Background: a cloth gripper has one ply sensor at each of five corners, and their five amplifiers sit together behind a beam.

What this part must do:
- Hold five amplifiers side by side and upright, displays to the rear. Each is 44 mm long, 15 mm wide and 22 g.
- Take each amplifier's two M3 screws, 28 mm apart on its centre line. They stand 4 mm out of its base.
- Fix to the back of a level beam of 40 mm slot profile, with M5 cap screws (heads 8.5 mm) into nuts in the 10 mm slot along its middle.
- Leave the amplifiers' lower ends free for fibres and leads.
- Stand 20 m/s² of robot acceleration.

Make 20 a year.

With 3 mm plate the M3 screws come through by 1 mm, and the plate lies flat on the beam, so the screw ends need somewhere to go. I put the upper row of threads on the centre line of the beam's slot. The lower row, 28 mm down, then falls 8 mm below the beam's edge. Both rows end in free air.

The amplifiers stand at 17 mm pitch, 2 mm apart, and cover 83 mm. The two M5 screws sit outside them, 98 mm apart, with about 3 mm between screw head and amplifier. That gives a plate of 114 × 44 mm, as high as the amplifiers are long.

It is laser-cut from 5052-H32, then drilled and tapped. Three millimetres gives six turns of M3, enough for 22 g. A 96 × 14 mm window between the rows takes out 11 g.

CAD program (build123d, mm):

```python
"""Bank plate. Carries the five ply amplifiers behind the upper beam."""

from build123d import *

LOWER_Z, UPPER_Z, STUB_Z = 90, 295, 421
CLEAR = {3: 3.4, 4: 4.5, 5: 5.5, 6: 6.6}
BANK_DROP = 14
BANK_PLATE = (114, 44, 3)
BANK_SCREWS = (-49, 49)
BANK_WINDOW = (96, 14)
AMP_PITCH = 17
AMP_SCREWS = (-14, 14)
SETTINGS = {"upper left": (-253, UPPER_Z, 39), "upper right": (286, UPPER_Z, -10), "lower left": (-250, LOWER_Z, 143),
            "lower right": (261, LOWER_Z, -135), "top": (-90, STUB_Z, 43)}
BANK = [Pos((k - 2) * AMP_PITCH, -BANK_DROP, BANK_PLATE[2]) * Rot(0, 0, 90) for k in range(len(SETTINGS))]
BANK_HOLES = [tuple((place * Pos(x, 0)).position)[:2] for place in BANK for x in AMP_SCREWS]

length, height, t = BANK_PLATE
with BuildPart() as plate:
    with BuildSketch():
        with Locations((0, -BANK_DROP)):
            RectangleRounded(length, height, 4)
            RectangleRounded(*BANK_WINDOW, 3, mode=Mode.SUBTRACT)
        with Locations(*[(x, 0) for x in BANK_SCREWS]):
            Circle(CLEAR[5] / 2, mode=Mode.SUBTRACT)
        with Locations(*BANK_HOLES):
            Circle(1.5, mode=Mode.SUBTRACT)
    extrude(amount=t)

result = plate.part
```
